A walking aid's swivelling front wheels need a tread that rides softly over paving, can't go flat and stays light. The wheel's rim is 158 mm across and 32 mm wide, with a rib in its middle that is 164 mm across and about 3 mm wide; the axle must stand 100 mm above the floor, and the fork leaves about 48 mm of width up to a radius of 102 mm round the axle. Each wheel carries up to 390 N when the user sits, outdoors and in the wet, and 4,000 tyres are needed a year.

No air is allowed, so the softness must come from the material. Microcellular polyurethane of 0.45 g/cm³ gives under load and has no tube to puncture. The section is about 755 mm² and its mean circumference 556 mm, or 0.42 litre. That weighs about 190 g, where solid rubber would weigh some 480 g.

The tyre is foamed straight onto the wheel, so it needs no fitting and takes hold of the rim's rib. Its outside is 200 mm, as the axle's height demands. It is 42 mm wide, which spreads the load on soft ground and covers the rim's edges by 5 mm a side. About 21 mm of foam lies over the rim.

The crown stands 1.5 mm proud of the shoulders, and the shoulders are rounded by 15 mm, so the wheel swivels on a narrow patch. A wavy groove on each shoulder and a ring on each wall are at most 0.8 mm deep; they are only decoration.

CAD program (FreeCAD, mm):

```python
"""Front tyre."""

import math
import FreeCAD as App
import Part
from FreeCAD import Vector


def polar(r, angle):
    return Vector(r * math.cos(math.radians(angle)), r * math.sin(math.radians(angle)), 0)


SIDES = (1, -1)
FRONT_R = 100
WHEEL_RIM, TYRE_WIDTH, WAVES = (75, 79, 32), 42, 20


def rounded(corners):
    """A polygon through (radius, z) or (radius, z, corner radius)."""
    ends = []
    for before, here, after in zip(corners[-1:] + corners[:-1], corners, corners[1:] + corners[:1]):
        point = Vector(here[0], 0, here[1])
        back = (Vector(before[0], 0, before[1]) - point).normalize()
        ahead = (Vector(after[0], 0, after[1]) - point).normalize()
        half, radius = back.getAngle(ahead) / 2, here[2] if len(here) > 2 else 0
        middle = point + (back + ahead).normalize() * (radius / math.sin(half) - radius)
        ends.append((point + back * (radius / math.tan(half)), middle, point + ahead * (radius / math.tan(half))))
    return chained(ends)


def chained(arcs):
    edges = []
    for (start, middle, end), following in zip(arcs, arcs[1:] + arcs[:1]):
        if (start - end).Length > 1e-6:
            edges.append(Part.Arc(start, middle, end).toShape())
        if (following[0] - end).Length > 1e-6:
            edges.append(Part.LineSegment(end, following[0]).toShape())
    return Part.Face(Part.Wire(edges))


def slab(face, start, end):
    """Extrudes a face in XY from one height to another."""
    return face.translated(Vector(0, 0, start)).extrude(Vector(0, 0, end - start))


def spin(corners):
    """Revolves a profile of (radius, z) corners about Z."""
    return rounded(corners).revolve(Vector(0, 0, 0), Vector(0, 0, 1), 360)


def make_rim():
    inner, outer, width = WHEEL_RIM
    half = width / 2
    return spin([(inner - 0.5, 0), (inner, half, 1), (outer - 0.3, half), (outer, 1.5), (outer + 3, 1.2), (outer + 3, -1.2), (outer, -1.5), (outer - 0.3, -half), (inner, -half, 1)])


def front_tread(inset):
    half, crown = TYRE_WIDTH / 2 - inset, FRONT_R - inset
    return [(WHEEL_RIM[1] - 1.5, 16), (WHEEL_RIM[1] + 1.5, half, 3), (crown - 1.5, half - 0.6, 15 - inset), (crown, 0, 0), (crown - 1.5, 0.6 - half, 15 - inset), (WHEEL_RIM[1] + 1.5, -half, 3), (WHEEL_RIM[1] - 1.5, -16)]


def wavy(radius):
    step = 180 / WAVES
    return chained([[polar(radius + 2.2 * (-1) ** k * (j == 1), step * (k + j / 2)) for j in range(3)] for k in range(2 * WAVES)])


tyre = spin(front_tread(0))

# a wavy line on each shoulder
waves = slab(wavy(FRONT_R - 4.4), -25, 25)
waves = waves.cut(slab(wavy(FRONT_R - 5.8), -25, 25))
waves = waves.cut(spin(front_tread(0.8)))
tyre = tyre.cut(waves)

for side in SIDES:  # a ring on each wall
    tyre = tyre.cut(spin([(WHEEL_RIM[1] + 6, side * (TYRE_WIDTH / 2 + 1)), (WHEEL_RIM[1] + 6.1, side * (TYRE_WIDTH / 2 - 0.8)), (WHEEL_RIM[1] + 6.9, side * (TYRE_WIDTH / 2 - 0.8)), (WHEEL_RIM[1] + 7, side * (TYRE_WIDTH / 2 + 1))]))

tyre = tyre.cut(make_rim())

result = tyre
Part.show(result)
```
